The forearm half of a quick-disconnect wrist coupling, 43.94 mm across and 14.5 mm long, needs a metal seat at the end of a prosthetic forearm. Take the coupling's lower face as datum. The coupling has three M3 threads in that face on a 39 mm circle, at 60, 180 and 300 degrees. A plug with a 25.9 mm neck rises through the middle, and its 29 mm flange lies 3 mm below the datum. Under the flange a carrier 40.6 mm across is held by three M2.5 screws on a 34.6 mm circle at 90, 210 and 330 degrees. The forearm tube, 54 mm outside and 48 mm inside, begins 1 mm below the datum, with six holes for M3 screws 8.5 mm below it at -42, -18, 42, 138, 198 and 222 degrees. The seat passes on 440 N of pull and 23 N m of bending, in rain and sweat. Yearly need: 200.

Everything here is round and concentric, so the ring is turned from 6061-T6. The spigot comes first, then collar and seat from soft jaws, and the outside is painted.

The coupling sits in a 44 mm bore. Its middle is relieved to 50 mm, so only a land at each end locates the coupling and needs a close fit; 2 mm of collar remains outside the relief. The 3 mm floor has a 26 mm hole for the plug's neck and carries the threads for the carrier.

The spigot is 47.6 mm outside and 41 mm inside. Its 3.3 mm wall gives the six radial M3 threads a little more than one diameter of grip.

The heads of the three coupling screws need 6.2 mm pockets, which cut into that wall and leave 1.2 mm. The given screw angles keep every radial thread 18 degrees or more from the middle of a pocket. A groove 0.3 mm deep runs round the collar.

The part in build123d (millimetres):

```python
"""Wrist ring. The coupling's lower face, the brief's datum, lies at z = -16; the forearm is toward -Z."""

import math
from collections import namedtuple
from build123d import *

Bore = namedtuple("Bore", "at along d depth kind")
PZ = (0, 0, 1)
NZ = (0, 0, -1)


def polar(r, angle, centre=(0, 0)):
    return centre[0] + r * math.cos(math.radians(angle)), centre[1] + r * math.sin(math.radians(angle))


PITCH = {1.6: 0.35, 2: 0.4, 2.5: 0.45, 3: 0.5, 5: 0.5, 10: 1.5}  # ISO metric coarse; M5 is fine
DRILL_POINT, REAM_STOCK, REAM_RUNOUT = 140, 0.2, 0.6
FAR = 150
COUPLING_SEAT = 44
COUPLING_Z = -16
INSERT_PCD = 39
INSERT_SCREWS = [polar(INSERT_PCD / 2, 60 + 120 * k) for k in range(3)]
CARRIER_SCREWS = [polar(17.3, 90 + 120 * k) for k in range(3)]
WRIST_D = 54
SPIGOT_D = 47.6
COLLAR_TOP = -1.5
COLLAR_END = -17
COLLAR_LINE = (WRIST_D / 2 - 0.3, -4.5, -4)  # a groove: radius of its floor, from, to
RING_RELIEF = (25, -13.5, -4.5)  # between the two lands of the coupling's seat
RING_FLOOR = -19
RING_END = -28
RING_BORE = 41
RING_HOLE = 26
TUBE_SCREW_Z, TUBE_SCREW_ANGLES = -24.5, (-42, -18, 42, 138, 198, 222)  # 440 N and 23 N m in the worst direction (toward 69 or 111 degrees) tilt the collar on the tube's edge: 344 N a screw at most, 38 MPa in the tube


def radial_bore(r, angle, z, d, depth, kind):
    return Bore((*polar(r, angle), z), (*polar(-1, angle), 0), d, depth, kind)


RING_BORES = [*(Bore((*p, COUPLING_Z), NZ, 3.4, 3.5, "drill") for p in INSERT_SCREWS), *(Bore((*p, COUPLING_Z), NZ, 2.5, 4.2, "tap") for p in CARRIER_SCREWS),
              *(radial_bore(SPIGOT_D / 2, a, TUBE_SCREW_Z, 3, 5.2, "tap") for a in TUBE_SCREW_ANGLES)]
RING_POCKETS = [Bore((*p, RING_END), PZ, 6.2, RING_FLOOR - RING_END, "seat") for p in INSERT_SCREWS]


def wrap(*circles):
    """The outline of a band laid anticlockwise round circles (u, v, r); a negative r is a hollow, 0 a corner."""
    lines, edges = [], []
    for (u, v, r), (p, q, s) in zip(circles, circles[1:] + circles[:1]):
        heading = math.degrees(math.atan2(q - v, p - u) + math.asin((r - s) / math.hypot(p - u, q - v)))
        lines.append((polar(r, heading - 90, (u, v)), polar(s, heading - 90, (p, q)), heading))
    for (a, b, heading), (c, _, _) in zip(lines, lines[1:] + lines[:1]):
        edges.append(Edge.make_line(a, b))
        if math.dist(b, c) > 1e-6:
            edges.append(Edge.make_tangent_arc(b, polar(1, heading), c))
    return Face(Wire(edges))


def outline(*corners):
    """An anticlockwise polygon of corners (u, v), or (u, v, r) where they are rounded."""
    circles = []
    for a, b, c in zip(corners[-1:] + corners[:-1], corners, corners[1:] + corners[:1]):
        here, r = Vector(b[:2]), b[2] if len(b) > 2 else 0
        back, on = (Vector(a[:2]) - here).normalized(), (Vector(c[:2]) - here).normalized()
        centre = here + (back + on) * (r / abs(on.cross(back).Z)) if r else here
        circles.append((centre.X, centre.Y, math.copysign(r, on.cross(back).Z)))
    return wrap(*circles)


def oblong(u0, u1, v0, v1, r=0):
    return outline((u0, v0, r), (u1, v0, r), (u1, v1, r), (u0, v1, r))


def pilot(bore):
    """Diameter and full-size depth of the drill that opens a hole."""
    if bore.kind == "tap":
        return round(bore.d - PITCH[bore.d], 2), bore.depth + 1.6 * PITCH[bore.d]
    if bore.kind == "ream":
        return round(bore.d - REAM_STOCK, 1), bore.depth + REAM_RUNOUT
    return bore.d, bore.depth


def point_length(d):
    return d / 2 / math.tan(math.radians(DRILL_POINT / 2))


def holes(bores, stock=0):
    """Cuts the holes from the piece that is being built."""
    for bore in bores:
        (d, depth), r = pilot(bore), (bore.d - stock * (bore.kind == "ream")) / 2
        wall = {"sink": [(r, 0), (0, r)], "flat": [(r, 0), (r, depth), (0, depth)], "seat": [(r, 0), (r, depth), (0, depth)], "drill": [(r, 0), (r, depth), (0, depth + point_length(d))]}.get(
            bore.kind, [(r, 0), (r, bore.depth), (d / 2, bore.depth), (d / 2, depth), (0, depth + point_length(d))])
        tool = Solid.revolve(Plane.XZ * outline((0, 0), *wall), 360, Axis.Z)
        add(Plane(bore.at, z_dir=bore.along) * tool, mode=Mode.SUBTRACT)


WRIST_RING = [(SPIGOT_D / 2 - 0.5, RING_END), (SPIGOT_D / 2, RING_END + 0.5), (SPIGOT_D / 2, COLLAR_END), (WRIST_D / 2, COLLAR_END),
              (WRIST_D / 2, COLLAR_TOP - 0.8), (WRIST_D / 2 - 0.8, COLLAR_TOP),
              (COUPLING_SEAT / 2 + 0.5, COLLAR_TOP), (COUPLING_SEAT / 2, COLLAR_TOP - 0.5), (COUPLING_SEAT / 2, COUPLING_Z), (RING_HOLE / 2, COUPLING_Z),
              (RING_HOLE / 2, RING_FLOOR), (RING_BORE / 2, RING_FLOOR), (RING_BORE / 2, RING_END)]

with BuildPart() as ring:
    with BuildSketch(Plane.XZ):
        add(outline(*WRIST_RING))
        add(oblong(COLLAR_LINE[0], FAR, *COLLAR_LINE[1:]), mode=Mode.SUBTRACT)
        add(oblong(0, *RING_RELIEF), mode=Mode.SUBTRACT)
    revolve(axis=Axis.Z)
    holes(RING_BORES + RING_POCKETS)

result = ring.part
```
